Two of these hold a gantry's cross stage on its long edge above a pair of plates, 300 a year in all. Heights count from the plate and depths from two locating pins, 84 mm apart and 3 mm high, that touch the part's front edge: the plate has M6 threads at ±25 mm from the middle, 20 and 45 mm deep; the stage's back stands upright 52.3 mm deep, its lower edge at height 18.5, with M6 screws at ±25 mm and heights 38.5 and 63.5 that reach 10 mm behind its back. The stage's carriage sweeps past in front with the same lower edge, the stage must rest on something while its screws go in, and one bracket may see 220 N acting 76 mm ahead of the stage's back.

220 N at 76 mm is 16.7 N m. The upright is 92 mm wide and 12.7 mm thick; across its lower pair of threads that gives about 8 MPa, so the thickness is there for stiffness and for the 10 mm of screw.

I saw the bracket from 6061 angle and mill it all over. Both inner faces are cut while it stands on its finished foot, since their squareness becomes the stage's.

The foot is 12.7 mm thick and its M6 heads are sunk 6.2 mm, fully below the surface, so the passing carriage clears it by 5.8 mm. The front edge runs straight between corners cut by 2 mm, to lie against the two pins.

Two reamed holes in the upright, 84 mm apart at height 16.5, take 4 mm dowels. Their tops lie at 18.5 mm and carry the stage's edge during assembly. The upright ends at 72 mm, 5.5 mm above its upper threads.

CAD program (FreeCAD, mm):

```python
"""Angle bracket. The origin is the middle of its heel, under the upright's back, with y toward the pins: a depth in the brief is 65 - y."""

import FreeCAD as App
import Part
from FreeCAD import Vector

CLEAR = {1.6: 1.8, 2: 2.4, 2.5: 2.9, 3: 3.4, 6: 6.6}
LEAD_IN = 0.3
PRESS = 0.02  # interference of dowels
M6_CBORE = 11
GRID = 25  # the M6 screws keep to a 25 mm grid
WIDTH = 65
DOWEL = 4
DOWEL_X = 42
BRACKET_W, BRACKET_FOOT, BRACKET_T, BRACKET_TOE, BRACKET_SHOULDER = 92, 65, 12.7, 2, 6
BRACKET_H = 72
BRACKET_CBORE_DEEP = 6.2
CROSS_H = 51


def four(x, y):
    return [(-x, -y), (x, -y), (x, y), (-x, y)]


PLATE_SCREWS = four(GRID, GRID / 2)
BRACKET_HOLES = [(x, BRACKET_FOOT / 2 + y) for x, y in PLATE_SCREWS]
BRACKET_TAPS = [(x, CROSS_H + z) for x, z in PLATE_SCREWS]
BRACKET_DOWELS = [(x, CROSS_H - (WIDTH + DOWEL) / 2) for x in (-DOWEL_X, DOWEL_X)]


def both_sides(right):
    return right + [(-x, y) for x, y in reversed(right)]


def outline(corners):
    """A face through the corners."""
    return Part.Face(Part.makePolygon(corners + corners[:1]))


def seat(d, deep, place, direction):
    """A fitting bore with its lead-in."""
    bore = Part.makeCylinder(d / 2, deep, place, direction)
    return bore.fuse(Part.makeCone(d / 2 + LEAD_IN, d / 2, LEAD_IN, place, direction))


FOOT_OUTLINE = both_sides([(BRACKET_W / 2, 0), (BRACKET_W / 2, BRACKET_FOOT - BRACKET_TOE), (BRACKET_W / 2 - BRACKET_TOE, BRACKET_FOOT)])
UPRIGHT_OUTLINE = both_sides([(BRACKET_W / 2, 0), (BRACKET_W / 2, BRACKET_H - BRACKET_SHOULDER), (BRACKET_W / 2 - BRACKET_SHOULDER, BRACKET_H)])

foot = outline([Vector(x, y, 0) for x, y in FOOT_OUTLINE]).extrude(Vector(0, 0, BRACKET_T))
upright = outline([Vector(x, 0, z) for x, z in UPRIGHT_OUTLINE]).extrude(Vector(0, BRACKET_T, 0))
bracket = foot.fuse(upright).removeSplitter()

DOWN = Vector(0, 0, -1)
FORWARD = Vector(0, 1, 0)
holes = []
for x, y in BRACKET_HOLES:
    top = Vector(x, y, BRACKET_T)
    screw = Part.makeCylinder(CLEAR[6] / 2, BRACKET_T, top, DOWN)
    holes.append(screw.fuse(Part.makeCylinder(M6_CBORE / 2, BRACKET_CBORE_DEEP, top, DOWN)))
for x, z in BRACKET_TAPS:
    holes.append(Part.makeCylinder(6 / 2, BRACKET_T, Vector(x, 0, z), FORWARD))
for x, z in BRACKET_DOWELS:
    holes.append(seat(DOWEL - PRESS, BRACKET_T, Vector(x, 0, z), FORWARD))

result = bracket.cut(holes).removeSplitter()
Part.show(result)
```
